- Job: closes the latch end of a server bezel, guides its release button and backs its lock bolt. Indoors, UL 94 V-0, 100,000 a year.
- Datum: x inward from the end, y up from mid-height, z back. Room: x 0–25.5, |y| under 44, z over 4.
- Frame: plate face at z 18, screws at (4.8, ±33.5), (20, ±30.5), 2.5 mm locating holes at (4, ±26.5). Rails start at x 17, beyond |y| 37, and reach forward to z 12.5.
- Button: 14 mm wide guide, x 1.6–18.9, slides 4.5 inward; bar underside z 15.1. Thumb pad x 6.6–14.1, 13.6 wide, stands out in front.
- Two springs: 4 mm across, x 11.4–23.4, y ±10.3, z 13.
- Catches, 1.2 thick, leave the end at y ±38.9, z 13–19.8.
- Bolt: x 20–23.4, but above y 8.5 (locked) only x 21.3–23.4, and two teeth 3 mm wide, at y ±7 (locked), reach out to x 15.4; z 16.6–17.8, slides 8.5 up in y to unlock and leaves inward between y −38 and −16. It presses inward with 100 N.

Everything inside is dropped in from the rear, so the cap is a tray open to the rear, moulded in PC-ABS V0 without slides. Walls are 1.5 mm and ribs 1 mm, to limit sinks on the face. They don't avoid them: with draft the ribs are 1.1 mm at the floor, over 70% of the wall where 50–60% is usual, and the solid locating pins are 2.1 mm. Before the cap is made, its mould needs a spark-eroded texture on the face, about Ra 3 µm, to hide the marks.

- Two ribs 14.2 mm apart guide the button with 0.1 mm a side, and its bar rides just above their tops at z 15.
- The end walls stop the button at both ends of its stroke.
- The ribs run on into the inner wall, so they stiffen it where the bolt delivers the thumb's 100 N. Their higher parts, at z 16.5, carry the bolt.
- Each spring lies on a bed, and two cheeks at its outer end hold it until the button is in.
- The window is about 12 × 14 mm: the pad plus its stroke.
- Slots for the catches and the bolt's neck are open to the rear, so the mould's core forms them.
- The front slopes from z 6 at the inner side to z 11 at the end.

CAD program (CadQuery, mm):

```python
"""Latch cap. Its ribs guide the button, pocket the springs and carry the lock bolt."""

from math import radians, sin, tan
import cadquery as cq

DRAFT, CAST_DRAFT = 1, 2
PLAY, GAP, ROOM, PIN_PLAY = 0.1, 0.2, 0.3, 0.5  # ROOM lies between a moulding and metal, PIN_PLAY across a pin's hole
HEIGHT = 83
REAR = 20
RAIL_IN = 37
RAIL_FRONT = 12.5
PLATE = 2
CORED = 2.5  # the frame's locating holes
SEAT = REAR - PLATE
CAP, WALL, CAP_PARTING, RAIL_END = 25, 1.5, 17, 17
CAP_THICK_END, CAP_THIN_END = 6, 11  # z of the sloping front
RIM_IN = HEIGHT / 2 - WALL
PILOT, BOSS_D, RIB, LEAD = 1.6, 4.4, 1, 0.6
LATCH_SCREWS = [(x, s * y) for x, y in ((4.8, 33.5), (20, 30.5)) for s in (1, -1)]
LATCH_PINS = [(4, 26.5), (4, -26.5)]
HOLD_Z = 13
STROKE = 4.5
STEEL = 1.2
SLIDER_Z = SEAT - GAP - STEEL
FLANGE_X = (7.2, 12.1)
FLANGE_Y = RIM_IN - 0.5
CATCH_YS = (FLANGE_Y - STEEL / 2, STEEL / 2 - FLANGE_Y)
HEEL_X = 15.2
PIN_X = 15.5
PIN_D = 2
PAD_X = 6.6
PAD_L = 7.5
SLED_W = 14
SLED_Z = 13
BAR_Z = 15.1
SPRING_D = 4
SPRING_FITTED = 12
GUIDE_Y, BLADE_W, BED_Z = (SLED_W + RIB) / 2 + PLAY, 2, SLIDER_Z - PLAY
SPRING_X, SPRING_Y, SPRING_Z = CAP - WALL - PLAY - SPRING_FITTED, GUIDE_Y + (RIB + SPRING_D) / 2 + GAP, BAR_Z - PLAY - SPRING_D / 2
RIB_YS = GUIDE_Y, 2 * SPRING_Y - GUIDE_Y, 18.5
LOCK_TURN = 90
CRANK_R = 6
THROW = 2 * CRANK_R * sin(radians(LOCK_TURN / 2))
LEG_X, LEG_Y, TOOTH_W = (HEEL_X + STROKE + ROOM, CAP - WALL - PLAY), -28, 3
TAIL_X = PIN_X + STROKE + PIN_D / 2 + ROOM
NECK_Y = -24.7


def block(x0, x1, y, width, z0, z1, draft=DRAFT, radius=0):
    """A drafted rib, pad or pocket from x0 to x1, centred on y; radius rounds its corners."""
    plan = cq.Sketch().rect(x1 - x0, width)
    if radius:
        plan = plan.vertices().fillet(radius)
    solid = cq.Workplane("XY").placeSketch(plan).extrude(z1 - z0, taper=draft)
    return solid.translate(((x0 + x1) / 2, y, z0))


def rib(x0, x1, y, top, width=RIB):
    """A rib of a cap, with its sizes at its top."""
    grow = top * tan(radians(DRAFT / 2))
    return block(x0 - grow, x1 + grow, y, width + 2 * grow, 0, top, DRAFT / 2)


def post(d, z0, z1, draft=DRAFT / 2):
    """A round boss, pin or cored hole, d across at z1 and wider at z0."""
    h = abs(z1 - z0)
    cone = cq.Solid.makeCone(d / 2 + h * tan(radians(draft)), d / 2, h, cq.Vector(0, 0, z0), cq.Vector(0, 0, z1 - z0))
    return cq.Workplane(obj=cone)


def pin(d, z0, z1, lead=LEAD):
    """A post with a pointed lead-in."""
    return post(d, z0, z1 - lead).union(post(d - 2 * lead * tan(radians(30)), z1 - lead, z1, 30))


def cap_form(inset=0):
    """The outside of an end cap, or with an inset the room in it."""
    front = cq.Plane(
        origin=(0, 0, CAP_THIN_END + inset),
        xDir=(CAP, 0, CAP_THICK_END - CAP_THIN_END),
        normal=(CAP_THIN_END - CAP_THICK_END, 0, CAP),
    )
    plan = (inset, CAP - inset, 0, HEIGHT - 2 * inset, CAP_PARTING)
    return (
        block(*plan, 0, radius=1.2)
        .union(block(*plan, REAR, -DRAFT if inset else DRAFT, radius=1.2))
        .cut(cq.Workplane(front).rect(2 * HEIGHT, 2 * HEIGHT).extrude(-CAP))
        .faces("<Z")
        .edges()
        .fillet(0.6 if inset else 0.9)
    )


def cap_shell(screws, fittings):
    """A tray with cored screw bosses, cut down for the end plate and the rails. Its fittings stand on the floor."""
    cap = fittings
    for x, y in screws:
        cap = cap.union(post(BOSS_D, 0, SEAT).translate((x, y, 0)))
        if min(x, CAP - x) < WALL + BOSS_D:  # tied to the wall
            cap = cap.union(rib(*((0, x) if x < CAP / 2 else (x, CAP)), y, BED_Z))
    cap = cap.intersect(cap_form(WALL / 2))
    cap = cap.union(cap_form().cut(cap_form(WALL)))
    cap = cap.cut(block(RAIL_END - ROOM, 2 * CAP, 0, 2 * HEIGHT, REAR, SEAT, CAST_DRAFT))
    for y in (-HEIGHT / 2, HEIGHT / 2):
        cap = cap.cut(block(RAIL_END - ROOM, 2 * CAP, y, HEIGHT - 2 * (RAIL_IN - 2 * GAP), REAR, RAIL_FRONT - ROOM, CAST_DRAFT))
    for x, y in screws:
        floor = CAP_THIN_END + (CAP_THICK_END - CAP_THIN_END) * x / CAP + WALL + GAP
        cap = cap.cut(post(PILOT, SEAT, floor).translate((x, y, 0)))
    return cap


guides, floor, posts_x = (TAIL_X - PLAY, LEG_X[0] - PLAY), SPRING_Z - SPRING_D / 2 - PLAY, FLANGE_X[1] + STROKE + ROOM
fittings = cq.Workplane("XY")
for side, guide in zip((1, -1), guides):
    for y, bed_x in zip(RIB_YS, (LEG_X[0], LEG_X[0], posts_x)):
        fittings = fittings.union(rib(0, CAP, side * y, BAR_Z - PLAY)).union(rib(bed_x, CAP, side * y, BED_Z))
    fittings = fittings.union(rib(posts_x, guide, side * RIB_YS[2], SEAT - GAP))
    # each spring has a bed, and two cheeks that hold it until the button is in
    fittings = fittings.union(rib(SPRING_X + STROKE + ROOM, CAP, side * SPRING_Y, floor))
    cheeks = rib(SPRING_X - RIB, SPRING_X - GAP, side * SPRING_Y, BAR_Z - PLAY, RIB_YS[1] - RIB_YS[0])
    fittings = fittings.union(cheeks.cut(block(0, CAP, side * SPRING_Y, BLADE_W + 3 * GAP, BAR_Z, 0, DRAFT / 2)))
for x, y in LATCH_PINS:
    fittings = fittings.union(pin(CORED - PIN_PLAY, 0, REAR - ROOM).translate((x, y, 0)))

cap = cap_shell(LATCH_SCREWS, fittings)
cap = cap.cut(block(PAD_X - GAP, PAD_X + PAD_L + STROKE + GAP, 0, SLED_W, SLED_Z, 0, radius=1))  # the pad's window
cap = cap.cut(block(-WALL, 2 * WALL, 0, 2 * (FLANGE_Y - GAP), REAR, SEAT))
for y in CATCH_YS:  # slots for the catches
    cap = cap.cut(block(-WALL, 2 * WALL, y, STEEL + 4 * ROOM, REAR, HOLD_Z - PLAY))
cap = cap.cut(block(LEG_X[1] - GAP, 2 * CAP, -RAIL_IN, 2 * (RAIL_IN + NECK_Y + THROW + LEAD), REAR, BED_Z))  # the bolt's neck passes here
for guide, end, y, width in ((guides[0], CAP - WALL, 0, -2 * LEG_Y), (guides[1], TAIL_X, -RIB_YS[2], TOOTH_W)):  # lead-ins for the bolt
    cap = cap.cut(block(guide - LEAD, end + LEAD, y, width, SEAT, SEAT - LEAD - PLAY, 45))

result = cap
```
